Caps drop about 4 mm from a vibratory bowl's exit onto a rail, and some bounce. At the rail's head the pan wall beside it is too low to stop them. A guard is needed on top of that wall.

- Datum: bowl axis for radii, bench for heights; angles anticlockwise from above. Caps move clockwise.
- The pan wall's outer face has a radius of 269 mm. Its top lies between 373 and 376 from 328.5° to 381°.
- It has three M3 threads at 362 mm, at 332°, 345° and 367°.
- The rail's face falls from 381 mm at 379° to 366.5 at 328.5°.
- Stop a cap in any position, 23.9 mm across its corners, over that whole stretch.
- At the downstream end a flat flap, leaning inward, joins the guard along a slanting line from 376 mm at 328.5° to 405.5 at 345°. Its tip lies at a radius of 253 mm, at 329.5° and 393 mm.
- Caps weigh 1.3 g. The wall shakes ±0.47 mm at 88 Hz, for whole shifts.
- The machine may stand 460 mm high.
- 200 a year; no press dies.

At its head the rail lies about 6 mm above the pan wall, so a cap that bounces there would leave the machine. The guard reaches up to 405.5 mm, 24.7 over the middle of the rail's head and just more than a cap measures across its corners.

It is a strip of 1.5 mm 304 sheet, laser cut and rolled to the wall's outer radius of 269 mm. It runs from 328.5° to 381.5°, and its foot at 354 mm overlaps the wall by about 20 mm. Three 3.4 mm holes take M3 screws into the wall's threads.

Thin sheet is stiff enough here. Its upper corner at the rail's head is the farthest from a screw: 68 mm along the arc and 43.5 mm up, or 81 mm. A tongue of that length would resonate at about 0.16 x 4,940 x 0.0015 / 0.081² = 180 Hz, still twice the drive's 88.

The upper corner at the downstream end is cut away along the curve in which the flap's plane meets the rolled face, so the flap can be welded on without a gap. The other upper corner is rounded to 3 mm. The metal stays bare and is passivated after that weld.

The model, in FreeCAD:

```python
"""Splash guard."""

import math
import FreeCAD as App
import Part
from FreeCAD import Vector

CLEARANCE = {3: 3.4, 4: 4.5, 8: 9, 10: 11}  # ISO 273 medium
WALL_T = 3
THIN_T = 1.5
PAN_R = 266
GUARD_ANGLES, GUARD_Z, GUARD_CORNER = (328.5, 381.5), (354, 405.5), 3
GUARD_SCREWS = [(angle, 362) for angle in (332, 345, 367)]
FLAP_FOOT, FLAP_HEAD, FLAP_TIP = (GUARD_ANGLES[0], 376), (345, GUARD_Z[1]), (253, 329.5, 393)


def sin(angle):
    return math.sin(math.radians(angle))


def cos(angle):
    return math.cos(math.radians(angle))


def polar(radius, angle, z=0):
    return Vector(radius * cos(angle), radius * sin(angle), z)


def outward(radius, angle, z):
    """A place on a round wall: z points outward, y up."""
    turn = App.Rotation(polar(1, angle + 90), Vector(0, 0, 1), polar(1, angle), "ZXY")
    return App.Placement(polar(radius, angle, z), turn)


def arc(radius, start, end, z):
    return Part.Arc(polar(radius, start, z), polar(radius, (start + end) / 2, z), polar(radius, end, z)).toShape()


def sector(inner, outer, start, end, low, high):
    """A piece of round wall between two heights."""
    outline = Part.Wire([
        arc(inner, start, end, low),
        Part.LineSegment(polar(inner, end, low), polar(outer, end, low)).toShape(),
        arc(outer, end, start, low),
        Part.LineSegment(polar(outer, start, low), polar(inner, start, low)).toShape(),
    ])
    return Part.Face(outline).extrude(Vector(0, 0, high - low))


def drill(radius, angle, z, diameter, depth=4 * WALL_T):
    """The cutter for a through hole in a round wall."""
    return Part.makeCylinder(diameter / 2, depth, polar(radius - depth / 2, angle, z), polar(1, angle))


PAN_OUT_R = PAN_R + WALL_T
FLAP_ANGLE = (FLAP_FOOT[0] + FLAP_HEAD[0]) / 2

# The flap's plane meets the wall at the seam
seam_foot = polar(PAN_OUT_R, *FLAP_FOOT)
seam_head = polar(PAN_OUT_R, *FLAP_HEAD)
normal = (seam_head - seam_foot).cross(polar(*FLAP_TIP) - seam_foot)
seam_middle = polar(PAN_OUT_R, FLAP_ANGLE)
seam_middle.z = normal.dot(seam_foot - seam_middle) / normal.z

guard = sector(PAN_OUT_R, PAN_OUT_R + THIN_T, *GUARD_ANGLES, *GUARD_Z)
top_edges = [e for e in guard.Edges if e.Length < 2 * THIN_T and abs(e.CenterOfMass.z - GUARD_Z[1]) < 1e-3]
guard = guard.makeFillet(GUARD_CORNER, [max(top_edges, key=lambda e: e.CenterOfMass.y)])

# the corner gives way to the flap
side = outward(PAN_OUT_R, FLAP_ANGLE, 0)
reach = 3 * WALL_T
foot, middle, head = (side.inverse().multVec(p) for p in (seam_foot, seam_middle, seam_head))
for p in (foot, middle, head):
    p.z = -reach
corner = Part.makePolygon([
    head,
    Vector(foot.x - 1, head.y + 1, -reach),
    Vector(foot.x - 1, foot.y, -reach),
    foot,
])
profile = Part.Wire([Part.Arc(foot, middle, head).toShape()] + corner.Edges)
flap_cut = Part.Face(profile).extrude(Vector(0, 0, 2 * reach)).transformed(side.toMatrix())
guard = guard.cut(flap_cut)

for angle, z in GUARD_SCREWS:
    guard = guard.cut(drill(PAN_OUT_R, angle, z, CLEARANCE[3]))

result = guard
Part.show(result)
```
